Design the upper housing of a tiny servo, which holds it to a frame by two 1.7 mm screws 24 mm apart and carries the output and the upper ends of two gear pins. From the body's centre, with z = 0 at the frame's face and at the 20.2 x 8.5 mm case below: the output at x = -5.9 has a 6.42 mm wheel over another gear's 6.53 mm one, which ends at z = 0.55, a 4.5 mm shoulder at z = 6.2, a 4.1 mm collar above, and a lug 1.6 mm wide and 3.2 mm in radius, pointing to -x, to be stopped at 95 degrees each way from z = 5.45 to 6.2. A 1 mm pin at x = -1.7 ends at z = 7, its 6.42 mm wheel at 2.3 and its gear at 5.45; a 0.8 mm pin at x = 2.4 ends at 4.7, its gear at 0.45; a motor pinion at x = 6.15 ends at 0.15. Screws of 0.8 mm enter 2.4 mm at (-8.85, -3) and (8.85, 3), 0.9 mm peg holes face the other corners, stall torque is 59 mN m, and 500,000 are needed yearly.

A pull on the horn should reach the frame without crossing a joint, so ears and output bearing are one PC moulding, parted at the ears' underside. The ears are 1.05 mm thick and span 28 mm, leaving 1 mm beyond each 2 mm hole.

A two-lobed turret rises only over the output and the tall gear; the rest of the roof stays lower and falls toward the motor. The collar runs in a 4.18 mm bore, 1.05 mm long. Two stops under the turret's top reach in to 2.35 mm from the axis, measured along the lug, and so to a radius of 2.48 mm, clear of the shoulder; at stall the lug meets one of them with about 22 N on less than 0.6 mm2, near 40 MPa.

The pins end in blind bosses with 0.3 mm of room for their length tolerance. A bridge and a hub give the gears thrust faces with 0.05 mm of play, and a post 0.2 mm over the motor pinion stops it from walking out of mesh. Pilots of 0.64 mm take the screws.

The model, in CadQuery:

```python
"""Top cover. Here z counts from the servo's underside: the brief's z = 0 is at UPPER_SEAM, 14.4."""

import cadquery as cq
from math import cos, radians, tan

LENGTH = 20.2
WIDTH = 8.5
CORNER_R = 0.5  # leaves a full wall outside the case screws
WALL, PLATE = 1, 1.05  # upright walls; floor, deck and roof. They feed the short thinner places beside wheels and screws
DRAFT = 0.6  # degrees
EDGE_R = 0.3
INSIDE_R = 0.2
LEAD_IN = 0.15
UPPER_SEAM = 14.4  # also the ears' underside
DECK = 12.15  # upper face of the gear deck, which is sunk in the case below
ROOF = 19
ROOF_KINK_X = 3.8  # the roof falls from here to the motor end
ROOF_SLOPE = 16  # degrees
TURRET_TOP = 21.7
TURRET_R = 4.4  # a full wall round the output wheel
LOBE_R = 2.75
TURRET_INSET = 0.05  # of its flats, from the case's outline
OUTPUT_ROOM_R, WHEEL_ROOM_R, PINION_ROOM_R = 3.35, 3.4, 1.8  # the walls are relieved round the gears
CEILING = TURRET_TOP - PLATE
UNDER_ROOF = ROOF - PLATE
PIN_BOSS_D = 1.9
PIN_BOSS_A_TOP = 22.4
PIN_BOSS_B_TOP = 19.9
EAR_SPAN = 28
EAR_END_R = 5
EAR_THICK = PLATE  # as the roof
EAR_HOLE_D = 2
EAR_HOLE_PITCH = 24
POST_X, POST_Y = 8.85, 3  # set in so that a full wall runs round the corner
POST_FACE_X, POST_FACE_Y, POST_R = 7.95, 1.45, 0.5  # the posts' inner corner
SCREW_POSTS = [(-POST_X, -POST_Y), (POST_X, POST_Y)]
PEG_POSTS = [(-POST_X, POST_Y), (POST_X, -POST_Y)]
PEG_D = 0.85
PEG_LENGTH = 1
CASE_SCREW_D = 0.8
CASE_SCREW_PILOT_D = 0.64
PILOT_TOPS = [18.3, 17.05]  # at the output end, at the motor end
OUTPUT_X = -5.9
PIN_A_X = -1.7
PIN_B_X = 2.4
MOTOR_X = 6.15
TRAVEL = 95  # degrees from centre to each stop
END_PLAY = 0.05  # at each thrust face
CLEAR = 0.2  # between pieces that must not touch
SLIP = 0.1  # between pieces that only go together
FACE_1, FACE_2, FACE_3, FACE_4, OUTPUT_FACE = 0.6, 0.6, 0.9, 1.5, 2.8
WHEEL_GAP = 0.25  # more than end play and tilt let two wheels close
GEAR_1_Z = DECK + CLEAR
GEAR_2_Z = GEAR_1_Z + FACE_1 + WHEEL_GAP
GEAR_3_Z = GEAR_2_Z + FACE_2 + WHEEL_GAP
GEAR_4_Z = GEAR_3_Z + FACE_3 + WHEEL_GAP
OUTPUT_Z = GEAR_4_Z + FACE_4 + WHEEL_GAP
RING = 0.1  # a smooth thrust ring ends each pinion
GEAR_1_HEIGHT = 2.5  # its pinion runs on past wheel 2, for a long bore
GEAR_4_HEIGHT = OUTPUT_Z + OUTPUT_FACE + RING - GEAR_4_Z
GEAR_1_TOP, GEAR_4_TOP = GEAR_1_Z + GEAR_1_HEIGHT, GEAR_4_Z + GEAR_4_HEIGHT
PINION_FACE = 2.4  # of the motor's pinion, which begins at the deck's face
PINION_POST_D = 1.6  # hangs from the roof and keeps that pinion in mesh
HUB_D, BOSS_D = 2.4, 3.1  # thrust faces in deck and cover: low ones, and tall ones with a full wall round the axle
PIN_A_D, PIN_A_LENGTH, PIN_A_Z = 1, 10, 11.4  # z of the pin's lower end, in the case below; so too for pin B
PIN_B_D, PIN_B_LENGTH, PIN_B_Z = 0.8, 8, 11.1
PIN_END_ROOM = 0.3  # over each pin: ISO 2338 lets it be 0.25 too long
PIN_PLAY = 0.01  # a push fit in deck and cover: no press, since PC crazes; the blind holes shut the pins in
COLLAR_D = 4.1
COLLAR_PLAY = 0.08  # between two moulded faces
SHOULDER_D = 4.5  # meets the turret's top if the output is pulled; a push goes through gear 3 into the deck
LUG_WIDTH = 1.6
STOP_R = SHOULDER_D / 2 + SLIP  # stops under the turret's top reach in to here
STOP_WIDTH, STOP_LENGTH = 1.3, 1.2


def level(z, x=0):
    return cq.Workplane("XY", origin=(x, 0, z))


def above_slope(drop):
    """All that lies above the falling part of the roof, or above a face so far under it."""
    return (
        cq.Workplane("XZ", origin=(ROOF_KINK_X, 0, ROOF - drop / cos(radians(ROOF_SLOPE))))
        .transformed(rotate=(0, 0, -ROOF_SLOPE))
        .center(0, WIDTH / 2)
        .rect(LENGTH, WIDTH)
        .extrude(WIDTH, both=True)
    )


def drafted_round(x, r, z, end, draft=DRAFT):
    """A round of radius r at z, which widens towards z = end, or narrows if the draft is negative."""
    height = abs(end - z)
    return cq.Workplane(
        obj=cq.Solid.makeCone(
            r, r + height * tan(radians(draft)), height, cq.Vector(x, 0, z), cq.Vector(0, 0, 1 if end > z else -1)
        )
    )


# The turret's foot stands in the case; its draft, a long thin chamfer, begins at UNDER_ROOF
turret_height = TURRET_TOP - UNDER_ROOF
output_lobe = (
    cq.Sketch()
    .push([(OUTPUT_X, 0)])
    .circle(TURRET_R)
    .reset()
    .rect(LENGTH - 2 * TURRET_INSET, WIDTH - 2 * TURRET_INSET, mode="i")
    .vertices("<X or >Y or <Y")
    .fillet(LOBE_R)
)
turret = (
    level(UNDER_ROOF - PLATE)
    .placeSketch(output_lobe)
    .extrude(turret_height + PLATE, clean=False)
    .faces(">Z")
    .edges()
    .chamfer(turret_height, turret_height * tan(radians(DRAFT)))
    .union(drafted_round(PIN_A_X, LOBE_R, UNDER_ROOF, TURRET_TOP, -DRAFT))
    .faces(">Z")
    .edges()
    .fillet(EDGE_R)
)

case_outline = cq.Sketch().rect(LENGTH, WIDTH).vertices().fillet(CORNER_R)
cover = (
    level(UPPER_SEAM)
    .placeSketch(case_outline)
    .extrude(ROOF - UPPER_SEAM, taper=DRAFT)
    .cut(above_slope(0))
    .edges()
    .filter(lambda e: e.BoundingBox().zmin > UPPER_SEAM + 1)
    .fillet(EDGE_R)
    .union(turret)
)

# Ears
for side in (-1, 1):
    ear = drafted_round(
        side * (EAR_SPAN / 2 - EAR_END_R), EAR_END_R, UPPER_SEAM, UPPER_SEAM + EAR_THICK, -DRAFT
    ).intersect(level(UPPER_SEAM).rect(EAR_SPAN + 1, WIDTH).extrude(EAR_THICK, taper=DRAFT))
    cover = cover.union(ear)
cover = cover.cut(
    level(UPPER_SEAM)
    .pushPoints([(-EAR_HOLE_PITCH / 2, 0), (EAR_HOLE_PITCH / 2, 0)])
    .circle(EAR_HOLE_D / 2)
    .extrude(EAR_THICK)
)

# Gear room
# The inside of the case at its seam: four walls, and a post in each corner
post_outline = cq.Sketch().rect(WIDTH, WIDTH).vertices().fillet(POST_R)
case_room = (
    cq.Sketch()
    .rect(LENGTH - 2 * WALL, WIDTH - 2 * WALL)
    .rarray(2 * POST_FACE_X + WIDTH, 2 * POST_FACE_Y + WIDTH, 2, 2)
    .face(post_outline, mode="s")
    .reset()
)
room = (
    level(UPPER_SEAM)
    .placeSketch(case_room)
    .extrude(UNDER_ROOF - UPPER_SEAM, taper=DRAFT)
    .cut(above_slope(PLATE))
    .edges("not <Z")
    .fillet(INSIDE_R)
)
cover = cover.cut(room)
for x, r, top in (
    (OUTPUT_X, OUTPUT_ROOM_R, CEILING),
    (PIN_A_X, WHEEL_ROOM_R, UNDER_ROOF),
    (PIN_A_X, PINION_ROOM_R, CEILING),
):
    cover = cover.cut(drafted_round(x, r, top, UPPER_SEAM).faces(">Z").edges().fillet(INSIDE_R))

# Stops for the output's lug
for side in (-1, 1):
    cover = cover.union(
        level(GEAR_4_TOP, OUTPUT_X)
        .transformed(rotate=(0, 0, side * (180 - TRAVEL)))
        .center(STOP_R + STOP_LENGTH / 2, -side * (LUG_WIDTH + STOP_WIDTH) / 2)
        .rect(STOP_LENGTH, STOP_WIDTH)
        .extrude(CEILING - GEAR_4_TOP)
    )

# Output bearing
cover = cover.cut(level(CEILING, OUTPUT_X).circle((COLLAR_D + COLLAR_PLAY) / 2).extrude(PLATE))

# Thrust faces: a bridge across the lobe over gear 4; over gear 1 a hub, of which one half runs on down past wheel 4
bridge_z, hub_z = GEAR_4_TOP + END_PLAY, GEAR_1_TOP + END_PLAY
cover = (
    cover.union(level(bridge_z, PIN_A_X).rect(HUB_D, 2 * PINION_ROOM_R + INSIDE_R).extrude(CEILING - bridge_z))
    .union(level(OUTPUT_Z, PIN_B_X).circle(BOSS_D / 2).extrude(UNDER_ROOF - OUTPUT_Z))
    .union(
        level(hub_z, PIN_B_X)
        .moveTo(0, -BOSS_D / 2)
        .threePointArc((BOSS_D / 2, 0), (0, BOSS_D / 2))
        .close()
        .extrude(OUTPUT_Z - hub_z)
    )
)

# Post over the motor's pinion
cover = cover.union(drafted_round(MOTOR_X, PINION_POST_D / 2, DECK + PINION_FACE + CLEAR, UNDER_ROOF - CLEAR))

# Blind bosses for the pins' upper ends
for x, d, end, mouth, foot, top in (
    (PIN_A_X, PIN_A_D, PIN_A_Z + PIN_A_LENGTH, bridge_z, TURRET_TOP, PIN_BOSS_A_TOP),
    (PIN_B_X, PIN_B_D, PIN_B_Z + PIN_B_LENGTH, hub_z, ROOF, PIN_BOSS_B_TOP),
):
    boss = level(foot, x).circle(PIN_BOSS_D / 2).extrude(top - foot).faces(">Z").edges().fillet(EDGE_R)
    cover = (
        cover.union(boss)
        .copyWorkplane(cq.Workplane("YX", origin=(x, 0, mouth)))
        .cskHole(d + PIN_PLAY, d + 2 * LEAD_IN, 60, end + PIN_END_ROOM - mouth)
    )

# Pilot holes and pegs
for post, top in zip(SCREW_POSTS, PILOT_TOPS):
    cover = cover.copyWorkplane(cq.Workplane("YX", origin=(*post, UPPER_SEAM))).cskHole(
        CASE_SCREW_PILOT_D, CASE_SCREW_D, 60, top - UPPER_SEAM
    )
cover = (
    cover.union(level(UPPER_SEAM - PEG_LENGTH).pushPoints(PEG_POSTS).circle(PEG_D / 2).extrude(PEG_LENGTH))
    .edges("<Z")
    .chamfer(LEAD_IN)
)

result = cover
```
